- A pair of these reach out behind a moving cross beam and carry a glass laser tube with its sheet shelf.
- Datum: the beam's front face, measured toward the back. The arm's top lies against the beam's flat underside.
- Beam: 70 mm deep, tapped M8 from below at 22 and 52 mm.
- Shelf: 3 mm sheet on top of the arm, held by an M5 screw from above at 140 mm.
- Tube stand: two M6 screws from above, at 260 and 320 mm. Its height is set after assembly.
- A cover's wall stands at 359 mm.
- Load: 60 N at 290 mm; the arm rides on the gantry, so weight counts.
- 120 a year.

This is a cantilever with five holes, so flat bar sawn to length and drilled in a jig will do. The bar is 60 x 12 mm in 6061-T6 and 350 mm long: 30 mm past the last screw, and 9 mm short of the cover.

Stiffness sets the thickness. The arm hangs under the beam, and the load draws it away from the beam's back edge, so it bends from the rear M8 screw. From there to the load are 238 mm, so 60 N bends the arm by 60 × 238³ / (3 × 69 000 × 8640) = 0.45 mm. That sag is constant, and goes out when the stand is set. At 8 mm thick it would be 1.5 mm. Stress is only 12 MPa, across that screw's hole.

The 12 mm also hold full threads for the M6 and M5 screws, so no nuts are needed underneath. The two M8 screws pass through 9 mm holes.

CAD program (FreeCAD, mm):

```python
"""Shelf arm. The beam's front face lies at y = 190, and its underside at z = 0."""

import FreeCAD as App
import Part
from FreeCAD import Vector

EZ = Vector(0, 0, 1)
CLEAR = {3: 3.4, 4: 4.5, 5: 5.5, 6: 6.6, 8: 9, 10: 11, 14: 15.5, 16: 18}
BEAM_Y = (190, 260)
BEAM_ROWS = (212, 242)
SHELF_SCREW_Y = 330
SHELF_ARM = (60, 12)
STAND_HALF = 60
STAND_SCREW = 30
LASER_Y = 480


def block(x, y, z):
    """A box between the limits given for each axis; one number is a width about zero."""
    limits = [sorted(v) if isinstance(v, (tuple, list)) else (-v / 2, v / 2) for v in (x, y, z)]
    return Part.makeBox(*(high - low for low, high in limits), Vector(*(low for low, _ in limits)))


def rods(d, starts, way, length):
    return [Part.makeCylinder(d / 2, length, Vector(*at), way) for at in starts]


def about(middle, width):
    return middle - width / 2, middle + width / 2


arm = block(SHELF_ARM[0], (BEAM_Y[0], LASER_Y + STAND_HALF), (-SHELF_ARM[1], 0))
holes = rods(CLEAR[8], [(0, y, 0) for y in BEAM_ROWS], -EZ, SHELF_ARM[1])
holes += rods(6, [(0, y, 0) for y in about(LASER_Y, 2 * STAND_SCREW)], -EZ, SHELF_ARM[1])
holes += rods(5, [(0, SHELF_SCREW_Y, 0)], -EZ, SHELF_ARM[1])

result = arm.cut(holes)
Part.show(result)
```
